Please design a removable cover for the service opening in a truck's outer wall, on a gantry plate cutter. Fitters take it off to reach the pinion drive and its release bolt.

Heights are from the rail's top, lengths from the truck's middle. The wall is flat from -20 to 212 mm. The opening is 380 mm long and 110 mm high, centred at height 105. The release bolt sits below it, at length 78 and height 12; its 22 mm washer and its head stand up to 11 mm off the wall with the pinion in mesh. The bolt moves with the sprung pinion, and its head comes out to 21.5 mm when the pinion is forced out of the rack as far as it swings. The cover must enclose both. Four M5 tapped holes wait at lengths ±140, heights -13 and 187.

People walk past, so stay within 30 mm of the wall. Sparks and dust strike it; it carries no load. We build 400 a year.

A flat plate would foul the release bolt, so the cover is a shallow tray. It is laser-cut from 1.5 mm DC01 and folded in one piece with relieved corners; at 400 a year a drawing die is not worth having.

The tray is 430 × 180 mm and 25 mm deep. Inside it is 23.5 mm deep, which leaves 12.5 mm over the bolt's head with the pinion in mesh. The depth is set by the pinion forced fully out: the head then comes to 21.5 mm, and 2 mm is left over it. A tray 20 mm deep would clear the head in mesh, but would be 3 mm too shallow for this. At 25 mm the cover is still within 30 mm of the wall. Centred at height 87 it runs from -3 to 177, so it covers the opening and also the 22 mm washer, with 2.5 mm left below it. In length it overlaps the opening by 25 mm at each end.

Only the two long sides have lips, 16 mm wide, and these carry the four 5.5 mm screw holes. With the lips the cover spans -19 to 193 and lies wholly on the flat part of the wall. The short sides simply meet the wall edge-on.

The model, in OpenSCAD:

```openscad
// Drive cover. The origin is the middle of its outer face, at the truck's middle and 87 above the rail's top; x runs along the truck, y up, and z to the wall.

$fn = 96;
eps = 0.01;

clear_5 = 5.5;

cover_t = 1.5;
cover_r = 1.5;
cover_lip = 16;
drive_cover = [430, 180, 25];  // deep enough for the release bolt's head with the pinion forced fully out
drive_cover_screws = [for (x = [-140, 140], s = [-1, 1]) [x, s * (drive_cover[1] / 2 + 10)]];


function left(v) = [-v[1], v[0]];

// The points of a square corner at p, between its neighbours a and b, rounded to radius r.
function corner(a, p, b, r) =
    r == 0 ? [p] :
    let (u = (a - p) / norm(a - p), v = (b - p) / norm(b - p), c = p + r * (u + v))
    [for (i = [0 : $fn / 4]) let (w = i * 360 / $fn) c - r * (v * cos(w) + u * sin(w))];

// A polygon with rounded corners; the third number is that corner's own radius.
module outline(points) {
    n = len(points);
    xy = [for (p = points) [p[0], p[1]]];
    polygon([for (i = [0 : n - 1])
        each corner(xy[(i + n - 1) % n], xy[i], xy[(i + 1) % n], points[i][2])]);
}

// The section of a bent sheet: the metal lies t thick on the left of the line, r is the inside radius.
module strip(line, t, r) {
    n = len(line);
    ways = [for (i = [0 : n - 2]) (line[i + 1] - line[i]) / norm(line[i + 1] - line[i])];
    turns = [for (i = [0 : n - 1]) i == 0 || i == n - 1 ? 0 : cross(ways[i - 1], ways[i])];
    near = [for (i = [0 : n - 1])
        [line[i][0], line[i][1], turns[i] == 0 ? 0 : turns[i] > 0 ? r + t : r]];
    far = [for (i = [0 : n - 1])
        let (a = ways[max(i - 1, 0)], b = ways[min(i, n - 2)],
             q = line[i] + left(a + b) * t / (1 + a * b))
        [q[0], q[1], turns[i] == 0 ? 0 : turns[i] > 0 ? r : r + t]];
    outline(concat(near, [for (i = [n - 1 : -1 : 0]) far[i]]));
}

// A sheet folded up on four sides from z = 0, with relieved corners; two sides may end in outward lips.
module pan(size, lip = 0) {
    w = size[0];
    h = size[1];
    depth = size[2];
    t = cover_t;
    r = cover_r;
    bend = r + t + 0.5;
    sides = lip > 0
        ? [[-h / 2 - lip, depth - t], [-h / 2, depth - t], [-h / 2, 0],
           [h / 2, 0], [h / 2, depth - t], [h / 2 + lip, depth - t]]
        : [[-h / 2, depth], [-h / 2, 0], [h / 2, 0], [h / 2, depth]];
    side_top = depth - (lip > 0 ? bend + 0.5 : 0);
    end_w = h - 2 * (t + 0.4);

    rotate([90, 0, 90])
        linear_extrude(w - 2 * bend, center = true)
            strip(sides, t, r);
    rotate([90, 0, 0])
        linear_extrude(h - 2 * bend, center = true)
            strip([[-w / 2, depth], [-w / 2, 0], [w / 2, 0], [w / 2, depth]], t, r);

    for (x = [-w / 2, w / 2 - t])
        translate([x, -end_w / 2, bend + 0.5])
            cube([t, end_w, depth - bend - 0.5]);
    for (y = [-h / 2, h / 2 - t])
        translate([t - w / 2, y, bend + 0.5])
            cube([w - 2 * t, t, side_top - bend - 0.5]);
}


difference() {
    pan(drive_cover, cover_lip);
    for (p = drive_cover_screws)
        translate([p[0], p[1], drive_cover[2] - cover_t - eps])
            cylinder(d = clear_5, h = cover_t + 2 * eps);
}
```
